This is a servo's output: driven gear, shaft and horn spline. Zero is the floor of the plastic socket that its inner end turns, a D of 2.17 mm with the flat 0.735 from the axis, 2.7 deep, held in a bearing from 0 to 2. A 5 x 8 x 2 bearing sits at 11.5 and must pass over the spline. The driving pinion has 12 teeth of module 0.3, 20 degrees, shift +0.3, 6.18 mm away, from 8.1 to 11.3; below it on that axis turn wheels of 9.6 mm. The case allows a radius of 4.8 mm. The horn needs 25 teeth, 4.95 mm over the tips, ending at 18.1, and an M2.5 screw. Stall gives 0.44 N m with 22 N sideways at the horn, and users push the horn on with 50 N. 30,000 a year.

The wheels on the next axis leave 6.18 - 4.8 = 1.38 mm beside this shaft, so below the gear it narrows to a 2.4 mm stem. The stem carries no output torque. At stall, about 32 N at the lower bearing bends it to some 170 MPa under the gear. Its end is a D that turns the socket and pulls out for service.

The gear has 29 teeth, shifted by -0.2, with tips at 9.05 mm and a 2.8 mm face. At stall they carry 0.44 / 0.00435 = 101 N, hence case-hardened steel.

The blank, with spline and key, is metal injection moulded. The gear teeth are hobbed afterwards, since the shoulders beside them are smaller than their root circle and the hob runs out freely. The journal is ground to 4.994 mm, so the bearing slides on it. A shoulder stands 0.15 mm below that bearing, so the 50 N push goes down the stem. The M2.5 thread is 4.5 mm deep.

The model, in CadQuery:

```python
"""Output gear."""

import math
import cadquery as cq

DRAFT = 0.5
PRESSURE_ANGLE = 20
COARSE = 0.3
OUTPUT = (COARSE, 29, -0.2, 9.05, 0.055)  # module, teeth, shift, tip_d, thinning; the thinning of two mates is their backlash
ROOT_R = 0.35  # modules
OUTPUT_Z, OUTPUT_T = 21.0, 2.8
LEAD_IN, EDGE_BREAK = 0.3, 0.1
SPLINE_TEETH, SPLINE_D, SPLINE_ROOT_D = 25, 4.95, 4.15  # 25T horn spline
SPLINE_LAND = 0.1  # at tips and roots
SPLINE_FROM = 27.2
SPLINE_TO = 30.7
HORN_THREAD = 2.5  # M2.5 horn screw
HORN_PITCH = 0.45
HORN_THREAD_L = 4.5
HORN_DRILL_L, DRILL_POINT = 5.8, 118
SHOULDER_D = 5.7
STEM_D = 2.4  # passes the wheels on the centre pin
STEM_ROOT = 0.25  # blend under the gear
STEM_END = 12.6  # stands on the floor of the carrier's socket
KEY_D, KEY_FLAT, KEY_L = 2.2, 0.75, 2.9  # the stem's D-shaped end; the flat's distance from the axis
KEY_TAPER = 0.15
UPPER_BEARING = (5, 8, 2)  # MR85: bore, outside, width
UPPER_BEARING_Z = 24.1
UPPER_JOURNAL = UPPER_BEARING[0] - 0.006  # g5: slides in its bearing
SHAFT_FLOAT = 0.15  # under the upper bearing, so that closing the case loads no ball
SLOPE = math.tan(math.radians(DRAFT))


def gear_profile(gear, z=0.0):
    """Involute teeth with rounded roots, and one tooth on +X."""
    module, teeth, shift, tip_d, thinning = gear
    tip = tip_d / 2
    angle = math.radians(PRESSURE_ANGLE)
    pitch, round_r = module * teeth / 2, module * ROOT_R
    base, root = pitch * math.cos(angle), pitch + module * (shift - 1.25)
    foot = base  # radial flanks under the base circle
    involute = lambda a: math.tan(a) - a
    thickness = module * (math.pi / 2 + 2 * shift * math.tan(angle)) - thinning
    half = lambda r: thickness / (2 * pitch) + involute(angle) - involute(math.acos(min(1, base / r)))
    at = lambda r, a: (r * math.cos(a), r * math.sin(a))
    flank = [(r, half(r)) for r in (foot + (tip - foot) * share for share in (0, 0.1, 0.3, 0.65, 1))]
    bulge = round_r * (1 - math.sqrt(0.5))
    fillet_points = [(root, half(foot) + round_r / root), (root + bulge, half(foot) + bulge / root), (root + round_r, half(foot))]
    step = 2 * math.pi / teeth
    root_angle = fillet_points[0][1]
    profile = cq.Workplane("XY", origin=(0, 0, z)).moveTo(*at(root, -root_angle))
    for middle in (k * step for k in range(teeth)):
        up, down = [[at(r, middle + side * a) for r, a in fillet_points + flank] for side in (-1, 1)]
        profile = (
            profile.threePointArc(up[1], up[2])
            .lineTo(*up[3])
            .threePointArc(up[4], up[5])
            .threePointArc(up[6], up[7])
            .threePointArc(at(tip, middle), down[7])
            .threePointArc(down[6], down[5])
            .threePointArc(down[4], down[3])
            .lineTo(*down[2])
            .threePointArc(down[1], down[0])
            .threePointArc(at(root, middle + step / 2), at(root, middle + step - root_angle))
        )
    return profile.close()


def serration():
    """The horn spline's section: straight flanks, one tooth on +X."""
    step = 2 * math.pi / SPLINE_TEETH
    corners = [(d / 2, (k + share) * step + side * SPLINE_LAND / d) for k in range(SPLINE_TEETH) for d, share in ((SPLINE_D, 0), (SPLINE_ROOT_D, 0.5)) for side in (-1, 1)]
    return cq.Workplane("XY", origin=(0, 0, SPLINE_FROM)).polyline([(r * math.cos(a), r * math.sin(a)) for r, a in corners]).close()


def turned(points):
    """A closed section of radii and heights, revolved about Z."""
    return cq.Workplane("XZ").polyline(points).close().revolve(360, (0, 0, 0), (0, 1, 0))


def output_blank():
    """Shaft and spline. Heights are from the servo's bottom face, 12.6 below the brief's zero, the socket's floor."""
    journal_r, key_r, key_top, shoulder = UPPER_JOURNAL / 2, KEY_D / 2, STEM_END + KEY_L, UPPER_BEARING_Z - SHAFT_FLOAT
    spline_r, stem_r = SPLINE_D / 2, STEM_D / 2
    shaft = turned([
        (0, STEM_END), (key_r - KEY_TAPER, STEM_END), (key_r, STEM_END + LEAD_IN), (key_r, key_top),
        (stem_r - SLOPE * (OUTPUT_Z - key_top), key_top + LEAD_IN),
        (stem_r, OUTPUT_Z - STEM_ROOT), (stem_r + STEM_ROOT / 2, OUTPUT_Z), (SHOULDER_D / 2, OUTPUT_Z),
        (SHOULDER_D / 2, shoulder), (journal_r, shoulder), (journal_r, SPLINE_FROM - LEAD_IN),
        (spline_r, SPLINE_FROM), (0, SPLINE_FROM),
    ])
    # the key's flat runs out in a slope
    flat = (
        cq.Workplane("XZ")
        .polyline([(KEY_FLAT, STEM_END), (STEM_D, STEM_END), (STEM_D, key_top + STEM_D - KEY_FLAT), (KEY_FLAT, key_top)])
        .close()
        .extrude(STEM_D, both=True)
    )
    # lead-in for the horn
    lead_in = turned([(spline_r - LEAD_IN, SPLINE_TO), (spline_r + LEAD_IN, SPLINE_TO - LEAD_IN - EDGE_BREAK), (spline_r + LEAD_IN, SPLINE_TO)])
    return shaft.cut(flat).union(serration().extrude(SPLINE_TO - SPLINE_FROM)).cut(lead_in)


core_r = (HORN_THREAD - HORN_PITCH) / 2
# tapped hole with its drill point
horn_hole = turned([
    (0, SPLINE_TO),
    (0, SPLINE_TO - HORN_DRILL_L - core_r * math.tan(math.radians(90 - DRILL_POINT / 2))),
    (core_r, SPLINE_TO - HORN_DRILL_L), (core_r, SPLINE_TO - HORN_THREAD_L),
    (HORN_THREAD / 2, SPLINE_TO - HORN_THREAD_L), (HORN_THREAD / 2, SPLINE_TO - EDGE_BREAK),
    (HORN_THREAD / 2 + EDGE_BREAK, SPLINE_TO),
])

result = output_blank().union(gear_profile(OUTPUT, OUTPUT_Z).extrude(OUTPUT_T)).cut(horn_hole)
```
